A small robot car for schools needs the rigid part of its driven wheels, two a car, 20,000 a year.

Measure from the tyre's middle plane along the axle, outward positive. The steel shaft is 3 mm across and 2.5 over its flat. The flat runs from -5.2 to the shaft's end at +3.4; inboard of -5.2 the shaft is fully round. A 4 mm bush ends at -5.6, and the edge of the car's frame stands at -6.2. Outward there is room to +11.

The rubber tyre is 9.6 wide with a moulded bore of 38.6, and wants 0.7 of stretch on the radius. A groove in the middle of its bore is 1.4 wide, narrowing to 0.7, and 0.6 deep.

The motor stalls at 0.05 N m, and up to 7.8 N comes through the tyre. The wheel must sit without wobble and stay on when pupils lift the car by it.

The tyre's stretch sets the rim at 40 mm, with a bead in the middle to fill the groove. That bead is also the best place for the mould to part: both halves draft 1 degree away from it, and line and gate vanish under the tyre. I mould it in ABS.

A dished disc of 1.6 mm joins rim and boss. Eight ribs stiffen its inner side and get deeper close to the rim, and eight 3.5 mm holes lie between them. The inner edge ends at -5.4, which is 0.8 from the frame.

The boss ends at -5.2, where the flat begins, and stays 0.4 off the bush. The dish is 1.8 deep, so the shaft ends flush in it, which shows how far to press. The bore has 0.1 play on diameter, taken up by two crush ribs opposite the flat, each 0.15 into the shaft. They press it on its flat, which carries the torque: about 67 N over half the flat, 8 MPa on average.

CAD program (FreeCAD, mm):

```python
"""Wheel hub."""

from math import cos, pi, radians, sin, sqrt, tan

import FreeCAD as App
import Part
from FreeCAD import Vector

SIDES = (-1, 1)  # left, right in the bore, with the flat on top
DRAFT = 0.5
ROOT_R = 0.6  # inside corners of mouldings
TYRE_W = 9.6
RIM_D = 40
RIM_LIP, INNER_LIP = 0.4, 0.6  # the hub stands out of the tyre
HUB_WALL, HUB_DRAFT = 1.6, 1
DISH = 1.8
BEAD_W, BEAD_H = 1.4, 0.6  # keeps the tyre on the rim
BOSS_D, BOSS_END = 6.4, -5.2
HUB_HOLES, HUB_HOLE_D, HUB_HOLE_R = 8, 3.5, 11.8
RIB_T, RIB_END = 0.9, -0.2
RIB_STEP_R, RIB_STEP_W, RIB_STEP_END = 14, 0.8, -2.8  # the ribs step up before the rim
BORE_PLAY, CRUSH, CRUSH_R, CRUSH_FROM = 0.1, 0.15, 0.3, 0  # two crush ribs press the shaft on its flat
SHAFT_D = 3
SHAFT_FLAT = 2.5

Z = Vector(0, 0, 1)


def lean(height, angle=DRAFT):
    """What a drafted wall gives way over a height."""
    return height * tan(radians(angle))


def polar(radius, angle):
    return radius * cos(radians(angle)), radius * sin(radians(angle))


def d_section(play=0):
    """The N20 shaft: 3 across, 2.5 over the flat."""
    radius, flat = (SHAFT_D + play) / 2, SHAFT_FLAT - SHAFT_D / 2
    half = sqrt(radius ** 2 - flat ** 2)
    left, right = Vector(-half, flat, 0), Vector(half, flat, 0)
    arc = Part.Arc(left, Vector(0, -radius, 0), right).toShape()
    return Part.Face(Part.Wire([arc, Part.makeLine(right, left)]))


def root_arc(web, corner, end, side):
    """Points of the root fillet, from the underside of the web to the wall that runs down from corner to end."""
    down = (end - corner).normalize()
    out = Vector(-down.z, 0, down.x) * side
    start = corner + out * ROOT_R - web.Center
    b = start.dot(down)
    t = -b + sqrt(b ** 2 - start.dot(start) + (web.Radius + ROOT_R) ** 2)
    centre = web.Center + start + down * t
    to_web = (web.Center - centre).normalize()
    to_wall = out * -1
    to_middle = (to_web + to_wall).normalize()
    return [centre + d * ROOT_R for d in (to_web, to_middle, to_wall)]


rim, face, back = RIM_D / 2, TYRE_W / 2 + RIM_LIP, -TYRE_W / 2 - INNER_LIP
inner, floor = rim - HUB_WALL, face - DISH
dish = lambda r: floor + DISH * (r / (rim - 1)) ** 2

# section of the hub, in XZ
dish_r = ((rim - 1) ** 2 + DISH ** 2) / (2 * DISH)
dish_mid = Vector(rim / 2, 0, floor + dish_r - sqrt(dish_r ** 2 - (rim / 2) ** 2))
inner_top, web_mid, boss_top = [Vector(r, 0, dish(r) - HUB_WALL) for r in (inner, inner / 2, BOSS_D / 2)]
inner_end = Vector(inner + lean(TYRE_W, HUB_DRAFT), 0, back)
boss_end = Vector(BOSS_D / 2 - lean(TYRE_W, HUB_DRAFT), 0, BOSS_END)
web = Part.Circle(inner_top, web_mid, boss_top)
inner_root = root_arc(web, inner_top, inner_end, -1)
boss_root = root_arc(web, boss_top, boss_end, 1)

outside = Part.makePolygon([
    Vector(rim - 1, 0, face),
    Vector(rim - lean(face, HUB_DRAFT), 0, face),
    Vector(rim, 0, BEAD_W / 2),
    Vector(rim + BEAD_H, 0, BEAD_W / 4),
    Vector(rim + BEAD_H, 0, -BEAD_W / 4),
    Vector(rim, 0, -BEAD_W / 2),
    Vector(rim - lean(-back, HUB_DRAFT), 0, back),
    inner_end,
    inner_root[2],
])
boss = Part.makePolygon([boss_root[2], boss_end, Vector(0, 0, BOSS_END), Vector(0, 0, floor)])
section = Part.Wire(
    [Part.Arc(Vector(0, 0, floor), dish_mid, Vector(rim - 1, 0, face)).toShape()]
    + outside.Edges
    + [
        Part.Arc(inner_root[2], inner_root[1], inner_root[0]).toShape(),
        Part.Arc(inner_root[0], web_mid, boss_root[0]).toShape(),
        Part.Arc(*boss_root).toShape(),
    ]
    + boss.Edges
)
hub = Part.Face(section).revolve(Vector(0, 0, 0), Z, 360)
rim_edge = [e for e in hub.Edges if abs(e.CenterOfMass.z - face) < 0.01 and e.Length > 2 * pi * (rim - 0.5)]
hub = hub.makeFillet(0.6, rim_edge)

# ribs
x = BOSS_D / 2 - 1
root = RIB_T / 2 + lean(face - RIB_STEP_END)
rib = Part.Face(Part.makePolygon([
    Vector(x, -RIB_T / 2, RIB_STEP_END),
    Vector(x, RIB_T / 2, RIB_STEP_END),
    Vector(x, root, face),
    Vector(x, -root, face),
    Vector(x, -RIB_T / 2, RIB_STEP_END),
])).extrude(Vector(rim - BOSS_D / 2, 0, 0))
outline = Part.Face(Part.makePolygon([
    Vector(0, -RIB_T, RIB_END),
    Vector(RIB_STEP_R, -RIB_T, RIB_END),
    Vector(RIB_STEP_R + RIB_STEP_W, -RIB_T, RIB_STEP_END),
    Vector(rim, -RIB_T, RIB_STEP_END),
    Vector(rim, -RIB_T, face - 0.9),
    Vector(0, -RIB_T, floor - 0.9),
    Vector(0, -RIB_T, RIB_END),
])).extrude(Vector(0, 2 * RIB_T, 0))
rib = rib.common(outline)
ribs = [rib.rotated(Vector(0, 0, 0), Z, (i + 0.5) * 360 / HUB_HOLES) for i in range(HUB_HOLES)]
hub = hub.multiFuse(ribs).removeSplitter()

holes = [
    Part.makeCylinder(HUB_HOLE_D / 2, face - back, Vector(*polar(HUB_HOLE_R, i * 360 / HUB_HOLES), back))
    for i in range(HUB_HOLES)
]
hub = hub.cut(holes)

bore = d_section(BORE_PLAY)
bore.translate(Vector(0, 0, -TYRE_W))
hub = hub.cut(bore.extrude(Vector(0, 0, 2 * TYRE_W))).removeSplitter()

crush_ribs = []
for side in SIDES:
    px, py = polar(SHAFT_D / 2 - CRUSH + CRUSH_R, 270 + side * 50)
    crush_ribs.append(Part.makeCylinder(CRUSH_R, floor - CRUSH_FROM, Vector(px, py, CRUSH_FROM)))
    crush_ribs.append(Part.makeCone(0.05, CRUSH_R, 1, Vector(px, py, CRUSH_FROM - 1)))
hub = hub.multiFuse(crush_ribs).removeSplitter()

hub = hub.cut(Part.makeCone(SHAFT_D / 2 + 0.4, 0.4, SHAFT_D / 2, Vector(0, 0, BOSS_END)))  # lead-in

result = hub.removeSplitter()
Part.show(result)
```
